Design the highest tread of a three-step stair beside a lifting operator platform. Depths count forward from the bearers' rear ends, heights from the tread's top.

- The stair is 2,030 wide. Four bearers, 300 long, 40 wide and 60 high, carry the tread, with their middles at 20, 683, 1,347 and 2,010 from one end.
- The next tread's top lies 165 lower and starts at depth 300. The space between the two must be closed.
- The bearers' rear ends should be covered too. The platform's edge passes 55 behind them.
- Handrail posts, 60 across the stair and 30 deep, stand on both ends of the tread, at depths 0 to 30 and 270 to 300.
- A person of 120 kg may stand on either edge between two bearers.
- Shoes may be oily.
- 10 a year.

Between bearers 623 is clear, so a 120 kg person on an edge bends the tread with 1.18 kN × 0.623 / 4 = 0.18 kN m. A flat sheet 312 × 3 has only 468 mm³ of section modulus and would see about 400 N/mm². It would stay bent.

Both long edges of the 3 mm S235 sheet are therefore folded down. The front fold is 165 deep, so it also closes the riser and ends on the next tread. The rear one is 60 deep and covers all but the lowest 3 of the bearers' ends. Even alone it has 3 × 60² / 6 = 1,800 mm³, which gives about 102 N/mm². Its outer face lies 6 behind the bearers. A row of shorter lugs along it leaves 47.5 to the platform's edge.

Lugs 1.5 high are embossed on the turret for grip. The last 60 at each end stays plain, so the handrail posts stand flat.

The part in FreeCAD (millimetres):

```python
"""Top tread. x runs across the stair from one end, y forward from the middle of the bearers' length (depth 150), z up from the tread's top."""

import FreeCAD as App
import Part
from FreeCAD import Vector
import math


def row(count, pitch, middle=0):
    return [middle + (i - (count - 1) / 2) * pitch for i in range(count)]


TREAD = 3
CHEQUER_PITCH, CHEQUER = 43, (44, 8, 1.5)  # its lugs are embossed, at twice the pitch of rolled ones
CHEQUER_BORDER = 48  # at least, from a lug's middle to the limits of the embossed field
NOSING_LUG_L, NOSING_LUG_Z, NOSING_LUGS = 22, 36, 45  # a row of shorter lugs on the top tread's folded edge
TRACK_TUBE_H = 60
STAIR_L = 2030
STEP_GOING = 300
STEP_RISE = 165
HANDRAIL_H = 60


def lug_place(u, v, i):
    """A lug's place on a skin, turned one way and the other by turns."""
    return App.Placement(Vector(u, v, 0), App.Rotation(Vector(0, 0, 1), 45 * (-1) ** i))


def chequer_lug(place, length=CHEQUER[0]):
    _, width, height = CHEQUER
    x, z = length / 2, width / 2
    lug = Part.makeWedge(-x, 0, -z, height - z, height - x, x, height, z, z - height, x - height)
    upright = App.Placement(Vector(0, 0, 0), App.Rotation(Vector(1, 0, 0), 90))
    return lug.transformed((place * upright).toMatrix())


def emboss(plate, outer, inner, places, length=CHEQUER[0]):
    """Lugs raised on the outer skin and hollowed into the inner one."""
    plate = plate.fuse([chequer_lug(outer * place, length) for place in places])
    plate = plate.cut([chequer_lug(inner * place, length) for place in places])
    return plate.removeSplitter()


def chequered(plate, x, y):
    """A tread plate with lugs embossed crosswise between two pairs of limits."""
    us, vs = (row(int(abs(b - a) - 2 * CHEQUER_BORDER) // CHEQUER_PITCH + 1, CHEQUER_PITCH, (a + b) / 2) for a, b in (x, y))
    places = [lug_place(u, v, i) for i, u in enumerate(us) for v in vs[i % 2::2]]
    top, underside = (App.Placement(Vector(0, 0, z), App.Rotation()) for z in (0, -TREAD))
    return emboss(plate, top, underside, places)


def nosing(side, drop):
    """A tread's folded edge, from the underside round to the top."""
    bend, inside, outside = (side * (STEP_GOING / 2 + d) for d in (0, TREAD, 2 * TREAD))
    level = -2 * TREAD  # of the bend's axis

    def middle(radius):
        return Vector(0, bend + side * radius * math.sqrt(0.5), level + radius * math.sqrt(0.5))

    underside, top = Vector(0, bend, -TREAD), Vector(0, bend, 0)
    points = [Vector(0, inside, level), Vector(0, inside, -drop), Vector(0, outside, -drop), Vector(0, outside, level)]
    return [
        Part.Arc(underside, middle(TREAD), points[0]).toShape(),
        *[Part.makeLine(a, b) for a, b in zip(points, points[1:])],
        Part.Arc(points[3], middle(2 * TREAD), top).toShape(),
    ]


top, underside = (Part.makeLine(Vector(0, STEP_GOING / 2, z), Vector(0, -STEP_GOING / 2, z)) for z in (0, -TREAD))
profile = Part.Wire([*nosing(1, STEP_RISE), top, *nosing(-1, TRACK_TUBE_H)[::-1], underside])
tread = Part.Face(profile).extrude(Vector(STAIR_L, 0, 0))

lugs = [lug_place(x, -NOSING_LUG_Z, i) for i, x in enumerate(row(NOSING_LUGS, CHEQUER_PITCH, STAIR_L / 2))]
outer, inner = (
    App.Placement(Vector(0, -STEP_GOING / 2 - skin, 0), App.Rotation(Vector(1, 0, 0), 90)) for skin in (2 * TREAD, TREAD)
)
tread = emboss(tread, outer, inner, lugs, NOSING_LUG_L)

result = chequered(tread, (HANDRAIL_H, STAIR_L - HANDRAIL_H), (-STEP_GOING / 2, STEP_GOING / 2 + 4 * TREAD))
Part.show(result)
```
